A thin steel cup that carries 82 Nm peak has to be pressed against an output flange so that friction alone holds it, and the flange's centre bore has to be closed against grease from inside and water from outside. Taking the cup's inner face as datum, its boss is 32 mm in diameter and 2.7 mm thick with a 13.5 mm bore, and beyond it the flange's bore runs on at 13.5 mm until 9.7 mm from the datum; eight M5 screws on a 24 mm circle pass through into the flange, and on the other side a screw head turning at 6,500 rpm begins 10.7 mm away. Make it for 1,200 units a year.

With a friction coefficient of 0.15 each screw must clamp with 82 / (0.012 × 0.15 × 8) = 5.7 kN. A plain disc of C45, 3.5 mm thick and as wide as the cup's boss, spreads this force. With the 5 mm screw heads it fills 8.5 mm, which leaves 2.2 mm along the axis before the turning screw begins.

The disc's edge toward the cup has a 0.6 mm radius, so it doesn't press where the thin diaphragm begins.

A spigot 7.5 mm long passes through the cup into the flange and centres one on the other. An O-ring of 1 mm cord sits in a groove on the part inside the flange and closes the bore. The spigot is hollowed to 9 mm, with 1.5 mm of wall under the groove, and the end stays closed by a 2.5 mm floor.

Everything is round apart from the eight 5.3 mm holes, so it is turned from bar and drilled.

The part in build123d (millimetres):

```python
"""Cup clamp."""

from math import copysign, radians, tan
from build123d import *

def C(size):
    return "chamfer", size


def R(size):
    return "radius", size


slip = 0.02  # comes off the male side of the inner pilots and seats
nest_deep = 0.75
gland_under, gland_w = 2 * nest_deep, 1.4
spigot_d = 13.5
output_turn = 15
cup_holes = (24, 8, output_turn + 22.5)
cup_hole_d = 5.3
clamp_d, clamp_t, clamp_spigot_l, clamp_hollow_d, clamp_hollow_deep = 32, 3.5, 7.5, 9, 8.5
clamp_gland_d, clamp_gland_z = spigot_d - gland_under, -clamp_spigot_l + 1.6  # its O-ring shuts the output's centre bore
clamp_outside = [(spigot_d - slip, -clamp_spigot_l, C(0.3)), (spigot_d - slip, 0), (clamp_d, 0, R(0.6)), (clamp_d, clamp_t, C(0.3))]
clamp_inside = [(clamp_hollow_d, -clamp_spigot_l), (clamp_hollow_d, clamp_hollow_deep - clamp_spigot_l), (0, clamp_hollow_deep - clamp_spigot_l), (0, clamp_t)]
FROM_REAR = Rot(0, 0, 0)


def cornered(points):
    """A closed outline with its corners cut. For each point: its ends, as (diameter, z, radius of the arc that leads there or 0)."""
    flat = [Vector(d / 2, z) for d, z, *_ in points]
    ends = []
    for k, point in enumerate(points):
        if len(point) == 2:
            ends.append([(*point, 0)])
            continue
        kind, size = point[2]
        back, on = (flat[k - 1] - flat[k]).normalized(), (flat[(k + 1) % len(flat)] - flat[k]).normalized()
        leg = size if kind == "chamfer" else size / tan(radians(back.get_angle(on)) / 2)
        first, last = flat[k] + back * leg, flat[k] + on * leg
        ends.append([(2 * first.X, first.Y, 0), (2 * last.X, last.Y, 0 if kind == "chamfer" else copysign(size, back.cross(on).Z))])
    return ends


def section(outside, inside):
    """Half the section of a turned piece, with its chamfers and radii."""
    points = [(d / 2, z, radius) for ends in cornered(outside + inside[::-1]) for d, z, radius in ends]
    with BuildSketch() as half:
        with BuildLine():
            for start, end in zip(points, points[1:] + points[:1]):
                RadiusArc(start[:2], end[:2], end[2]) if end[2] else Line(start[:2], end[:2])
        make_face()
    return Plane.XZ * half.sketch


def band(inner_d, outer_d, z, width):
    """The section of a plain ring or groove."""
    return section([(outer_d, z), (outer_d, z + width)], [(inner_d, z), (inner_d, z + width)])


def spots(circle, z=0, facing=FROM_REAR):
    """The places of a hole circle in the plane z."""
    pcd, count, first = circle
    return [Rot(0, 0, first + 360 * k / count) * Pos(pcd / 2, 0, z) * facing for k in range(count)]


with BuildPart() as clamp:
    revolve(section(clamp_outside, clamp_inside), Axis.Z)
    revolve(band(clamp_gland_d, spigot_d + 1, clamp_gland_z, gland_w), Axis.Z, mode=Mode.SUBTRACT)
    with Locations(spots(cup_holes)):
        Hole(cup_hole_d / 2)

result = clamp.part
```
